One cheek of a robot's wrist holds an open gear train in oil. Design its lid. The origin is the tilt axis on the housing's joint face; x runs back along the forearm, z across it, and heights go outward.

- Rim outline: a belt round circles of radius 150 at x −12, and radius 58 at x 430, z ±42.
- M8 threads at x/z: 464/±74, 340/±100, 210/±115, 85/±129, −45/±135, −139/±58.
- Gasket: 20 mm wide, 0.8 mm thick when squeezed.
- Gears: 145 mm across at x 0, 125 mm at x 130 and 250, 75 mm at x 345. The highest shaft end reaches 40 mm, at x 0.
- Oil is filled and drained from outside through two M16 × 1.5 plugs.

Expect die spray, knocks and IP67. Mass at the wrist costs payload. Make it for 400 robots a year.

The lid must be light, oil-tight and deep enough for the gears. A sand casting in A356 gives the hollow shape, and 400 a year don't pay for a die.

It is 50 mm high with an 8 mm roof. That leaves 42 mm inside, or 42.8 mm with the gasket, so the highest shaft end clears the roof by 2.8 mm. The rim is about 20 mm wide, to match the gasket. Above it the sides slope in, which sheds knocks and saves metal where the gears need no room.

Twelve 9 mm holes match the threads. Their counterbores leave 13 mm of metal under the heads, so the rim stays stiff between screws.

Both oil ports go through the roof at x 100, z ±37, on faces cut 1 mm into it. About 7 mm of thread remains, enough for a plug on a copper ring. Only the joint face, holes and ports are machined.

The model, in build123d:

```python
"""Wrist gear cover. The origin is on the tilt axis in the wrist's middle plane: the joint face lies at y = -142, and outward is -y."""

import functools
import math
from dataclasses import dataclass, replace
from build123d import *

STOCK = 3  # left on cast faces that are machined
LEAD = 0.8  # lead-in chamfer of seats
EDGE = 0.4  # chamfer of cut edges that a hand meets
SQUEEZED = 0.8
PITCH = {3: 0.5, 4: 0.7, 5: 0.8, 6: 1, 8: 1.25, 10: 1.5, 12: 1.75, 16: 2, 20: 2.5, 24: 3}
TAP_DRILL = {3: 2.5, 4: 3.3, 5: 4.2, 6: 5, 8: 6.8, 10: 8.5, 12: 10.2, 16: 14, 20: 17.5, 24: 21}
CLEARANCE = {3: 3.4, 4: 4.5, 5: 5.5, 6: 6.6, 8: 9, 10: 11, 12: 13.5, 16: 17.5, 20: 22, 24: 25}
COUNTERBORE = {3: 6.5, 4: 8, 5: 10, 6: 12, 8: 15, 10: 18, 12: 20, 16: 26, 20: 33, 24: 48}
X = Vector(1, 0, 0)
Y = Vector(0, 1, 0)
ACROSS = {"x": lambda u, v, w: Vector(w, u, v), "y": lambda u, v, w: Vector(u, w, v), "z": lambda u, v, w: Vector(u, v, w)}


def facing(at, out):
    """The plane through a point whose normal is out."""
    return Plane(Vector(at), x_dir=Y if abs(out.X) > 0.99 else X - out * out.X, z_dir=out)


def polar(r, angle, centre=(0, 0)):
    return centre[0] + r * math.cos(math.radians(angle)), centre[1] + r * math.sin(math.radians(angle))


def points(axis, w, spots):
    return [ACROSS[axis](u, v, w) for u, v in spots]


def rect(u0, u1, v0, v1, r):
    """A rounded rectangle, as the four circles of a belt."""
    return [(u1 - r, v0 + r, r), (u1 - r, v1 - r, r), (u0 + r, v1 - r, r), (u0 + r, v0 + r, r)]


def belt_arcs(circles, inset=0.0):
    """A belt drawn anticlockwise round circles (u, v, r), as its arcs (start, middle, end, r); a negative r is a hollow bend."""
    normals = []
    for (u0, v0, r0), (u1, v1, r1) in zip(circles, [*circles[1:], circles[0]]):
        normals.append(math.degrees(math.atan2(v1 - v0, u1 - u0) - math.acos((r0 - r1) / math.hypot(u1 - u0, v1 - v0))))
    arcs = []
    for k, (u, v, r) in enumerate(circles):
        turn = (normals[k] - normals[k - 1]) % 360 - 360 * (r < 0)
        arcs.append((*(polar(r - inset, normals[k - 1] + turn * f, (u, v)) for f in (0, 0.5, 1)), r - inset))
    return arcs


def wire_of(arcs, axis, w, curve=Edge.make_three_point_arc, closed=True):
    """Arcs (start, middle, end) joined by straight lines; a corner is an arc of one point."""
    edges = []
    for arc, after in zip(arcs, [*arcs[1:], arcs[0] if closed else arcs[-1][2:]]):
        start, middle, end, following = points(axis, w, [*arc[:3], after[0]])
        if (end - start).length > 1e-6:
            edges.append(curve(start, middle, end))
        if (following - end).length > 1e-6:
            edges.append(Edge.make_line(end, following))
    return Wire(edges)


def corner_arcs(corners):
    """A polygon of corners (u, v) or (u, v, radius), as arcs (start, middle, end, r); r is negative where it turns right."""
    arcs = []
    for k, corner in enumerate(corners):
        here, r = Vector(*corner[:2]), corner[2] if len(corner) > 2 else 0
        back, on = ((Vector(*corners[j][:2]) - here).normalized() for j in (k - 1, (k + 1) % len(corners)))
        half = math.radians(back.get_angle(on)) / 2
        spots = (here + back * (r / math.tan(half)), here + (back + on).normalized() * (r / math.sin(half) - r), here + on * (r / math.tan(half))) if r else (here,) * 3
        arcs.append((*((p.X, p.Y) for p in spots), math.copysign(r, on.cross(back).Z)))
    return arcs


def stack(axis, levels):
    """A drafted body through belts at levels (w, circles, edge radius) along an axis."""
    body = Solid.make_loft([wire_of(belt_arcs(circles), axis, w) for w, circles, _ in levels], ruled=True)
    along = ACROSS[axis](0, 0, 1)
    for w, _, radius in levels:
        if radius:
            body = body.fillet(radius, [e for e in body.edges() if all(abs(e.position_at(t).dot(along) - w) < 1e-4 for t in (0, 0.5, 1))])
    return body


def slab(axis, circles, levels):
    """A drafted body of one outline; levels are (w, inset) or (w, inset, edge radius)."""
    return stack(axis, [(w, [(u, v, r - inset) for u, v, r in circles], sum(radius)) for w, inset, *radius in levels])


def turned(axis, profile, centre=(0, 0)):
    """A profile of corners (r, w) or (r, w, radius), revolved about an axis through centre."""
    body = Solid.revolve(Face(wire_of(corner_arcs(profile), "y", 0)), 360, Axis.Z)
    return body.transform_shape(facing(ACROSS[axis](*centre, 0), ACROSS[axis](0, 0, 1)).reverse_transform)


@dataclass(frozen=True)
class Seat:
    """Round faces or bores, d across, cleared from their floors up to height along out. A fit has a lead-in at that height."""
    name: str
    at: list
    out: Vector
    d: float
    height: float
    fit: bool = False

    def solids(self):
        r, top = self.d / 2, self.height
        wall = [(r, top - LEAD), (r + LEAD + 0.2, top + 0.2), (0, top + 0.2)] if self.fit else [(r, top), (0, top)]
        tool = turned("z", [(0, 0), (r, 0), *wall])
        return [tool.moved(facing(p, self.out).location) for p in self.at]


@dataclass(frozen=True)
class Pad:
    """Flat faces, length x width about their middles, cleared up to height along out."""
    name: str
    at: list
    out: Vector
    length: float
    width: float
    height: float
    corner: float = 10
    turn: float = 0

    def outline(self):
        return list(dict.fromkeys(rect(-self.length / 2, self.length / 2, -self.width / 2, self.width / 2, self.corner)))

    def solids(self):
        tool = slab("z", self.outline(), [(0, 0), (self.height, 0)])
        return [tool.moved(facing(p, self.out).location * Rot(0, 0, self.turn)) for p in self.at]


@dataclass(frozen=True)
class Rim:
    """The joint face of a cover, at w on an axis: all inside a belt, and a margin outside it, is cleared up to height along out."""
    name: str
    axis: str
    w: float
    out: Vector
    circles: list
    height: float = 12
    margin: float = 14  # cleared outside the belt

    def solids(self):
        top = self.w + self.height * self.out.dot(ACROSS[self.axis](0, 0, 1))
        return [slab(self.axis, self.circles, [(self.w, -self.margin), (top, -self.margin)])]


@dataclass(frozen=True)
class Bevel:
    """The broken edge of a machined face at w on an axis. Its arcs have the metal on their left; they stop short where a wall stands beside the edge."""
    name: str
    axis: str
    w: float
    out: Vector
    arcs: list
    closed: bool = True

    def path(self):
        return wire_of(self.arcs, self.axis, self.w, closed=self.closed)

    def beside(self, edge, t, by):
        """The point that lies so far outside an edge of the path."""
        return edge.position_at(t) + edge.tangent_at(t).cross(ACROSS[self.axis](1, 0, 0).cross(ACROSS[self.axis](0, 1, 0))) * by

    def solids(self):
        path = self.path()
        corners = [self.beside(path, 0, by) + self.out * up for by, up in ((-2 * EDGE, EDGE), (EDGE, -2 * EDGE), (EDGE, EDGE))]
        return [Solid.sweep(Face(Wire.make_polygon(corners)), path)]


@dataclass(frozen=True)
class Holes:
    """Holes from their mouths, depth deep against out: "drill", "tap" (drilled two pitches deeper) or "ream". sunk: a counterbore (d, height) over the mouth.
    Bare holes lie open to the hand, so their mouths are broken."""
    name: str
    at: list
    out: Vector
    d: float
    depth: float
    kind: str = "drill"
    sunk: tuple = None
    fine: float = None
    bare: bool = False

    def mouths(self, edges):
        """The edges in which the holes, or their counterbores, meet the skin."""
        d, floor = (self.sunk[0], 0) if self.sunk else (self.d, -self.depth)
        on_wall = lambda offset: abs(offset.cross(self.out).length - d / 2) < 0.01 and offset.dot(self.out) > floor + 0.01
        return [edge for edge in edges if edge.geom_type != GeomType.LINE and any(all(on_wall(edge @ t - p) for t in (0.3, 0.6)) for p in self.at)]

    @property
    def pitch(self):
        return self.fine or PITCH[self.d]

    @property
    def drill(self):
        """The drill's diameter, and the depth of its shoulder."""
        if self.kind == "tap":
            return round((self.d - self.fine) * 20) / 20 if self.fine else TAP_DRILL[self.d], self.depth + 2 * self.pitch
        return (self.d - 0.2 * (self.kind == "ream"), self.depth)

    def solids(self):
        d, depth = self.drill
        bottom = [(0, -depth), (d / 2, -depth), (d / 2, -self.depth)] if self.kind == "tap" else [(0, -self.depth)]
        mouth = [(self.d / 2, 0), (self.sunk[0] / 2, 0), (self.sunk[0] / 2, self.sunk[1]), (0, self.sunk[1])] if self.sunk else [(self.d / 2, 2), (0, 2)]
        tool = turned("z", [*bottom, (self.d / 2, -self.depth), *mouth])
        return [tool.moved(facing(p, self.out).location) for p in self.at]


@dataclass(frozen=True)
class Bolts:
    """A set of screws: at lists the points under their heads, grip is the thickness that they clamp, sunk the depth of their counterbores."""
    name: str
    size: int
    length: float
    at: list
    out: Vector
    grip: float
    sunk: float = 0
    standard: str = "ISO4762"

    def moved(self, place):
        return replace(self, at=[(place * Pos(p)).position for p in self.at], out=(place * Pos(self.out)).position - place.position)

    def seen_from(self, place):
        return self.moved(place.inverse())

    def clearance(self, start=0.0, depth=None, bare=False):
        sunk = (COUNTERBORE[self.size], self.sunk) if self.sunk and not start else None
        return Holes(self.name.split(",")[0] + " holes", [p - self.out * start for p in self.at], self.out, CLEARANCE[self.size], (depth or self.grip - start) + 1, sunk=sunk, bare=bare)

    def tapped(self, depth=None):
        depth = depth or math.ceil(self.length - self.grip + 1.5 * PITCH[self.size] + 0.5)
        return Holes(self.name.split(",")[0] + " threads", [p - self.out * self.grip for p in self.at], self.out, self.size, depth, "tap")


def cutters(features):
    return [solid for feature in features for solid in feature.solids()]


@functools.cache
def casting(skin, core):
    """What leaves the mould: the skin less the core."""
    with BuildPart() as raw:
        add(skin())
        add(core(), mode=Mode.SUBTRACT)
    return raw.part


PLUG = (16, 1.5)


def plug_holes(name, at, out, depth):
    return Holes(name, at, out, PLUG[0], depth, "tap", sunk=(24, 14), fine=PLUG[1])


WRIST_SIDE = 142
WRIST_COVER = [(-12, 0, 150), (430, -42, 58), (430, 42, 58)]
WRIST_COVER_HOLES = [(x, s * z) for x, z in ((464, 74), (340, 100), (210, 115), (85, 129), (-45, 135), (-139, 58)) for s in (1, -1)]
WRIST_COVER_BOLTS = {s: Bolts(f"Wrist cover screw {side}", 8, 30, points("y", s * (WRIST_SIDE + 13 + SQUEEZED), WRIST_COVER_HOLES), Y * s, 13 + SQUEEZED, sunk=38) for side, s in (("left", -1), ("right", 1))}
WRIST_PLUGS = plug_holes("Axis 5 oil plugs", points("y", -191, [(100, 37), (100, -37)]), -Y, 10)


@functools.cache
def wrist_cover_skin(crown=-192):
    return slab("y", WRIST_COVER, [(crown, 44, 10), (-158, 2, 10), (STOCK - WRIST_SIDE, 0)])


@functools.cache
def wrist_cover_core(crown=-192):
    return slab("y", WRIST_COVER, [(crown + 8, 47, 5), (-157, 22.5, 6), (10 - WRIST_SIDE, 21)])


CABLE_COVER_CUTS = [Rim("Joint face", "y", -WRIST_SIDE, Y, WRIST_COVER), WRIST_COVER_BOLTS[-1].moved(Pos(Y * SQUEEZED)).clearance(depth=16, bare=True)]
WRIST_GEAR_COVER_CUTS = [*CABLE_COVER_CUTS, WRIST_PLUGS]
blank = casting(wrist_cover_skin, wrist_cover_core)
features = WRIST_GEAR_COVER_CUTS

with BuildPart() as piece:
    add(blank)
    for kinds in ((Seat, Pad, Rim), Bevel, Holes):
        if tools := cutters(f for f in features if isinstance(f, kinds)):
            add(tools, mode=Mode.SUBTRACT)
    if bare := [f for f in features if isinstance(f, Holes) and f.bare]:
        drilled = piece.edges(Select.LAST)
        chamfer([edge for holes in bare for edge in holes.mouths(drilled)], EDGE)

result = piece.part
```
